- Valve piston that admits outside air to a vacuum pump. Shut for about three turns of its spindle, then opening gradually.
- Datum: depth below the casting's top face, on the bore's axis.
- Aluminium bore: 16 mm to depth 43.5; seat of 14 mm from 44.5 to 49.5; a 14° ramp out to 17 mm at 55.5; floor at 59.5.
- Air enters through a 4 mm side port at depth 42 and leaves through another at 56. No seal may rub over a port.
- Spindle: M6 × 1, reaching 16 mm below its collar, axis 3 mm beside the bore's. The collar, at depth 3, is the upper stop; the bore's floor is the lower. Travel 7 mm.
- O-rings: cord 2.4 mm.
- Forced against a stop with 2 N·m, the spindle pushes with about 1,700 N.
- Air, water vapour, a little oil.
- 3,000 a year.

One piston has to seal at two places, yet never drag an O-ring over a port. So it is stepped: 15.9 mm above, 13.9 below. The lower ring passes the 16 mm bore and its port without touching, and the upper ring stays above that port at full travel. Brass turns cleanly and slides well in aluminium.

The length is 59.5 - 3 - 7 = 49.5 mm. When shut, the lower ring sits 1.3 mm above the seat's end. On its 10.1 mm groove it measures about 14.9 mm, so the ramp frees it after roughly three turns, to be tested. An 11 mm waist always faces the inlet port and carries air down to the seat.

The M6 thread is 3 mm off centre, which stops the piston turning with the spindle. Its hole ends above the upper groove, where it would leave only about 0.5 mm of wall.

The lower groove is weakest: 1,700 N, 3 mm off its axis, gives some 70 MPa at most.

CAD program (build123d, mm):

```python
"""Ballast piston. Stepped, so that neither O-ring touches a port. The lower one shuts the seat, and leaves it down the ramp after three turns.
The origin is the middle of the piston's top face, which lies at depth 3 when shut; z points up."""

import math
from typing import NamedTuple
from build123d import *

PISTON_D = 16
PISTON_L = 49.5
PISTON_OFFSET = 3
SEAT_BORE = 14
NZ = (0, 0, -1)
LEAD_SLOPE = math.tan(math.radians(30))


class Holes(NamedTuple):
    """Like holes: drill (pointed), flat (flat floor), ream, or tap (d and pitch of the thread). lead: width of a 30 degree lead-in for a seal."""
    name: str
    kind: str
    way: tuple
    places: list
    d: float
    depth: float
    pitch: float = 0
    lead: float = 0

    @property
    def pilot(self):
        """Diameter and full depth of the drill that goes first."""
        if self.kind == "tap":
            return round(self.d - self.pitch, 1) if self.d < 14 else round(2 * (self.d - self.pitch)) / 2, self.depth + 2 * self.pitch
        return (self.d - (0.2 if self.d < 13 else 0.5), self.depth + 1) if self.kind == "ream" else (self.d, self.depth)

    @property
    def point(self):
        """Height of that drill's tip."""
        return 0.3 * self.pilot[0] if self.kind in ("drill", "tap") and self.pilot[0] <= 25 else 0


def drill(table):
    """Cuts a table of holes in the part being built."""
    for holes in table:
        (pilot, deep), r = holes.pilot, holes.d / 2
        step = [(r, holes.depth), (pilot / 2, holes.depth)] if pilot < holes.d else []
        mouth = [(r + holes.lead, 0), (r, holes.lead / LEAD_SLOPE)] if holes.lead else [(r, 0)]
        tool = turned([(0, 0), *mouth, *step, (pilot / 2, deep), (0, deep + holes.point)])
        add([Plane(place, z_dir=holes.way) * tool for place in holes.places], mode=Mode.SUBTRACT)


def prism(outline, start, end, taper=0, plane=Plane.YZ):
    """An outline drawn out along the plane's normal, narrowing toward its end."""
    with BuildPart() as body:
        with BuildSketch():
            add(outline)
        extrude(amount=end - start)
    solids = body.solids()
    if taper:
        solids = [s.draft([f for f in s.faces() if abs(f.normal_at().Z) < 0.5], Plane.XY, math.copysign(taper, end - start)) for s in solids]
    return plane.offset(start) * Part(solids)


def turned(profile, plane=Plane.XY):
    """A profile of (radius, height) revolved about the plane's normal."""
    with BuildPart() as body:
        with BuildSketch(Plane.XZ):
            with BuildLine():
                Polyline(*profile, close=True)
            make_face()
        revolve(axis=Axis.Z)
    return plane * body.part


def disc(d, *places, bore=0):
    with BuildSketch() as sketch:
        with Locations(*places or [(0, 0)]):
            Circle(d / 2)
            if bore:
                Circle(bore / 2, mode=Mode.SUBTRACT)
    return sketch.sketch


PISTON_RINGS, PISTON_GROOVES, PISTON_GROOVE_W = (-25, -45.2), (PISTON_D - 3.9, SEAT_BORE - 3.9), 3.15
PISTON_WAIST, PISTON_NOSE = (-28.5, -42.2, 11), 1
PISTON = [(SEAT_BORE / 2 - 0.05 - PISTON_NOSE, -PISTON_L), (SEAT_BORE / 2 - 0.05, PISTON_NOSE - PISTON_L), (SEAT_BORE / 2 - 0.05, PISTON_WAIST[0]),
          (PISTON_D / 2 - 0.05, PISTON_WAIST[0]), (PISTON_D / 2 - 0.05, -0.4), (PISTON_D / 2 - 0.45, 0)]
PISTON_HOLES = [Holes("spindle thread", "tap", NZ, [(0, PISTON_OFFSET, 0)], 6, 17.5, 1)]

with BuildPart() as piston:
    add(turned([(0, -PISTON_L), *PISTON, (0, 0)]))
    for z, root in zip(PISTON_RINGS, PISTON_GROOVES):
        add(prism(disc(20, bore=root), z - PISTON_GROOVE_W / 2, z + PISTON_GROOVE_W / 2, plane=Plane.XY), mode=Mode.SUBTRACT)
    add(prism(disc(20, bore=PISTON_WAIST[2]), *PISTON_WAIST[:2], plane=Plane.XY), mode=Mode.SUBTRACT)
    drill(PISTON_HOLES)

result = piston.part
```
